Two alike lids, side by side, cover a waste bin and hinge on one rear rod. Datums: the rod's axis and the bin's middle plane.

- The rod is 12.7 mm in diameter, 20 mm above the rim.
- The front rim's outer face is 709 mm ahead; the side rim's top spans 908 to 952 mm from the middle, including its edges, rounded to 7 mm.
- Brackets 4.8 mm thick hold the rod at 0 and 919 mm. They reach 35 mm ahead of it, over the rear rim.
- A 19 mm spacer ends 34.1 mm from the middle. A collar, 22 mm across and 12 mm wide, fitted from below, must trap the lid against it.
- Hanging open at 270°, the lid must pass the rear rim, whose back face is 23 mm ahead of the rod down to 96 mm below it.
- One hand lifts the front edge with 30 N or less; someone may lean on it with 300 N.
- Rain, -20 °C to 70 °C.
- Smooth place for a 180 × 60 mm label.
- 2,000 a year; no budget for injection moulds.

Low weight, weather and a cheap tool point to vacuum-formed HDPE. A 4 mm sheet over 927 × 762 mm weighs 2.7 kg, or about 13 N at the front edge. It forms to a mean wall of 3 mm.

Eight arched ribs, 45 mm high, stiffen the sheet, and the valleys between them shed rain. I estimate 12 MPa under 300 N, to be tested. The arch and the 42° tails lower the ribs towards the rod; at the full 45 mm there they would hit the rear rim when the lid hangs. A pad between the middle ribs takes the label.

The front edge overhangs the rim by 30 mm for the fingers. The outer edge has 14 mm of seat on the side rim. Near the rod it is cut back, leaving 11 mm to the bracket for about 8 mm of growth in the sun.

Four hollow knuckles carry the rod, and the innermost wall sits between spacer and collar. The 14 mm holes slant 15°, so that a drill can pass over the next knuckle.

CAD program (build123d, mm):

```python
"""Lid.

X = 0 is the lid's own middle, 466 mm from the bin's middle plane. Y points to the rear, with the rod at Y = 366.
Z = 0 is the underside, which lies on the rim, 20 mm below the rod's axis.
"""

from math import radians, sin, tan
from build123d import *

PLATE_T = 4.76
DEPTH = 610
RAIL_W = 38
HINGE_BACK, HINGE_UP = 23, 20
HINGE_Y = DEPTH / 2 + RAIL_W + HINGE_BACK
EAR_X = 919
LID_W, LID_L, LID_GAP, LID_TAIL, LID_R = 927, 762, 5, 23, 10
LID_GROWTH, RELIEF_L = 11, 65  # room at the outer ear: hot sun widens a lid by 8 mm
LID_T = 3
LID_X, LID_Y = (LID_W + LID_GAP) / 2, HINGE_Y + LID_TAIL - LID_L / 2
DRAFT, EDGE_R, ROOT_R = 10, 6, 7
RIBS, RIB_PITCH, RIB_W, RIB_H, RIB_R = 8, 103, 66, 45, 18
ARCH_R, ARCH_Y, ARCH_ANGLE = 5000, -10, 10
NOSE_Y, NOSE_H, RAMP_ANGLE, TAIL_Y, TAIL_ANGLE = -350, 11, 15, 312, 42
LABEL_Y, LABEL_L, LABEL_ANGLE, LABEL_SUNK = 28, 250, 65, 1
KNUCKLES, KNUCKLE_PITCH, KNUCKLE_L, KNUCKLE_W, KNUCKLE_H, KNUCKLE_DRAFT = 4, 243, 130, 29, 33, 5
KNUCKLE_HOLE, HOLE_SLANT = 14, 15  # each end wall is drilled from above the next knuckle


def slope(angle):
    return tan(radians(angle))


def lid_rib(skin):
    """An arched rib with round shoulders, a flat ramp at its nose and a steeper one at its tail."""
    high, foot, top = 2 * RIB_H, RIB_W / 2 + skin, RIB_H + skin
    arch = Axis((ARCH_R * slope(DRAFT), ARCH_Y, -ARCH_R), (1, 0, slope(DRAFT)))  # square to the flank, which stays flat
    with BuildPart() as rib:
        with BuildSketch(Plane.XZ.offset(-ARCH_Y), mode=Mode.PRIVATE) as half:
            Polygon((-foot, -RIB_H), (foot + RIB_H * slope(DRAFT), -RIB_H),
                    (foot - top * slope(DRAFT), top), (-foot, top), align=None)
            fillet(half.vertices().sort_by_distance((foot, top))[0], RIB_R + skin)
        revolve(half.sketch.rotate(arch, -ARCH_ANGLE / 2).faces(), arch, ARCH_ANGLE)
        with BuildSketch(Plane.YZ):
            Polygon((NOSE_Y, NOSE_H), (NOSE_Y - NOSE_H * slope(DRAFT), 0), (TAIL_Y, 0),
                    (TAIL_Y - high / slope(TAIL_ANGLE), high), (NOSE_Y + (high - NOSE_H) / slope(RAMP_ANGLE), high), align=None)
            if skin:
                offset(amount=skin, kind=Kind.INTERSECTION)
        extrude(amount=RIB_W, mode=Mode.INTERSECT)
        ends = rib.faces().filter_by(GeomType.PLANE).filter_by(lambda face: abs(face.normal_at().Y) > 0.1)
        fillet(ends.edges().filter_by(lambda edge: edge.center().X > 1 and edge.center().Z > 1), EDGE_R + skin)
        mirror(about=Plane.YZ)
    return rib.part


def lid_label_pad(skin):
    """Fills part of the valley between the two middle ribs."""
    with BuildPart() as pad:
        with BuildSketch(Plane.YZ) as side:
            with Locations((LABEL_Y, 0)):
                Trapezoid(LABEL_L + 2 * skin / sin(radians(LABEL_ANGLE)), 2 * RIB_H, LABEL_ANGLE, align=(Align.CENTER, Align.MIN))
            with Locations((ARCH_Y, RIB_H - ARCH_R)):
                Circle(ARCH_R - LABEL_SUNK + skin, mode=Mode.INTERSECT)
            fillet(side.vertices().sort_by(Axis.Y)[-2:], EDGE_R + skin)
        extrude(amount=RIB_PITCH / 2, both=True)
    return pad.part


def lid_knuckle(skin):
    with BuildPart() as knuckle:
        with BuildSketch():
            Rectangle(KNUCKLE_L + 2 * skin, KNUCKLE_W + 2 * skin)
        extrude(amount=KNUCKLE_H + skin, taper=KNUCKLE_DRAFT)
        fillet(knuckle.edges().filter_by_position(Axis.Z, 1, RIB_H), EDGE_R + skin)
    return knuckle.part


def lid_holes():
    """A plane in each end wall of each knuckle; its normal points up the drill."""
    wall = Pos((KNUCKLE_L + LID_T) / 2 - HINGE_UP * slope(KNUCKLE_DRAFT), 0, HINGE_UP) * Rot(0, 90 - HOLE_SLANT, 0)
    return [Plane(Pos(0, HINGE_Y) * knuckle * Rot(0, 0, turn) * wall)
            for knuckle in GridLocations(KNUCKLE_PITCH, 0, KNUCKLES, 1).local_locations for turn in (0, 180)]


def lid_outline():
    """The trim line, relieved over the rear rail, where the lid swings between the ears."""
    tail = EAR_X - PLATE_T / 2 - LID_GROWTH - LID_X
    with BuildSketch() as outline:
        with Locations((0, LID_Y - LID_L / 2)):
            Rectangle(LID_W, LID_L - RELIEF_L, align=(Align.CENTER, Align.MIN))
            Rectangle(2 * tail, LID_L, align=(Align.CENTER, Align.MIN))
        fillet(outline.vertices(), LID_R)
    return outline.sketch


def lid_form(skin, margin):
    """All that lies under the lid's underside (skin 0) or its top (skin LID_T), on a slab."""
    with BuildPart() as form:
        with BuildSketch(Plane.XY.offset(skin)), Locations((0, LID_Y)):
            Rectangle(LID_W + 2 * margin, LID_L + 2 * margin)
        extrude(amount=-RIB_H)
        with GridLocations(RIB_PITCH, 0, RIBS, 1):
            add(lid_rib(skin))
        with Locations((0, HINGE_Y)), GridLocations(KNUCKLE_PITCH, 0, KNUCKLES, 1):
            add(lid_knuckle(skin))
        flange = form.faces().filter_by(Plane.XY).sort_by(Axis.Z)[1]
        fillet(flange.inner_wires().edges(), ROOT_R - skin)
        add(lid_label_pad(skin))
    return form.part


with BuildPart() as lid:
    add(lid_form(LID_T, margin=LID_R))
    add(lid_form(0, margin=2 * LID_R), mode=Mode.SUBTRACT)
    extrude(lid_outline(), amount=2 * RIB_H, both=True, mode=Mode.INTERSECT)
    with Locations(lid_holes()):
        Cylinder(KNUCKLE_HOLE / 2, 4 * LID_T, mode=Mode.SUBTRACT)

result = lid.part
```
